Job: carry three planets round in the first gear stage of a drum motor and pass their torque to the next stage's shaft. All stations start at the bearing's inner ring, against which the hub sits.

That shaft is 12 mm, with a 4 x 4 x 12 key. Its seat ends at 14, and a circlip and the shaft's tip follow to 16.3. The bearing's own circlip leaves a 22.9 mm opening round the hub, and the fixed gear cover ends at 4.

The planets, 26 mm across, run between 21 and 34 at 24 mm radius, on pressed pins 8 x 28 that end at 38. A separate ring, 4 mm thick, supports the pins' far ends and needs a seat at 34. The motor's sun, 26 mm across, comes in to 20.5 and its shaft to 18.2. Fixed ring teeth outside leave 70.4 mm.

Expect 695 rpm in oil, 14.7 Nm at starting, and 1,500 pieces a year.

Two shaft ends meet in the middle of this part, so the disc is hollowed: a 29 mm recess, 7 mm deep, takes both tips and their circlips and clears the sun by 1.5 mm. A 4 mm web is left round the hub. At starting it sees 14,700 / (2 pi x 9.75² x 4) = 6 MPa in shear.

The hub is 19.5 mm across, so it touches only the bearing's inner ring and passes the circlip with 1.7 mm a side. It is 14 mm long, the full length of the shaft's seat.

Planet rooms of 29 mm, bored 13 mm deep, leave three posts that set the distance of the supporting ring. With it, each pin is held at both ends. The pin holes are 7.97 mm for a press fit over 11 mm, and are reamed in one set-up to keep the planets evenly spaced.

The outside is 64 mm, 3.2 mm clear of the ring's teeth. The material is 42CrMo4, turned and milled.

The model, in build123d:

```python
"""Carrier."""

import math
from build123d import *

SMALL_KEY = (4, 4, 12, 2.5, 1.8)
TIGHT = 0.03
MODULE = 1
RING_TEETH = 72
SUN_1 = 24
PLANETS = 3
PLANET_1 = (RING_TEETH - SUN_1) // 2
ORBIT_1 = MODULE * (SUN_1 + PLANET_1) / 2
CELL = 13
PIN_D = 8
PIN_L = 28
PIN_OUT = 4
PIN_HOLE = PIN_D - TIGHT
HUB_BORE = 12
HUB_L = 14
CARRIER_D = 64
CARRIER_L = 21
CARRIER_ROOM = 29
POST_BORE = 40


class R(float):
    """A corner that is rounded; a plain number is a chamfer."""


def section(points):
    """Half section of a round piece, from corners (diameter, z) or (diameter, z, chamfer)."""
    with BuildSketch() as half:
        Polygon(*[(p[0] / 2, p[1]) for p in points], align=None)
        for d, z, size in [p for p in points if len(p) == 3]:
            (fillet if isinstance(size, R) else chamfer)(half.vertices().sort_by_distance((d / 2, z))[0], size)
    return Plane.XZ * half.face()


def polar(r, angle):
    return r * math.cos(math.radians(angle)), r * math.sin(math.radians(angle))


def spaced(count, first=0):
    return [first + 360 * i / count for i in range(count)]


def hub_keyway(bore, key):
    with BuildSketch() as way:
        Rectangle(bore / 2 + key[4], key[0], align=(Align.MIN, Align.CENTER))
    return way.face()


ANGLES_1 = spaced(PLANETS)
PINS_1 = [polar(ORBIT_1, a) for a in ANGLES_1]
CARRIER_TOP = CARRIER_L + CELL
CARRIER_NOSE = CARRIER_TOP + PIN_OUT - PIN_L  # the pins are pressed flush with the back
CARRIER = [(HUB_BORE, 0), (19.5, 0), (19.5, CARRIER_NOSE, R(1)), (CARRIER_D, CARRIER_NOSE, 0.5), (CARRIER_D, CARRIER_TOP), (POST_BORE, CARRIER_TOP),
           (POST_BORE, CARRIER_L), (29, CARRIER_L), (29, HUB_L), (HUB_BORE, HUB_L)]

with BuildPart() as carrier:
    revolve(section(CARRIER), Axis.Z)
    extrude(hub_keyway(HUB_BORE, SMALL_KEY), HUB_L, mode=Mode.SUBTRACT)
    with Locations(*[(*p, CARRIER_TOP) for p in PINS_1]):
        CounterBoreHole(PIN_HOLE / 2, CARRIER_ROOM / 2, CELL)  # the supporting ring is pressed home on the three posts that are left

result = carrier.part
```
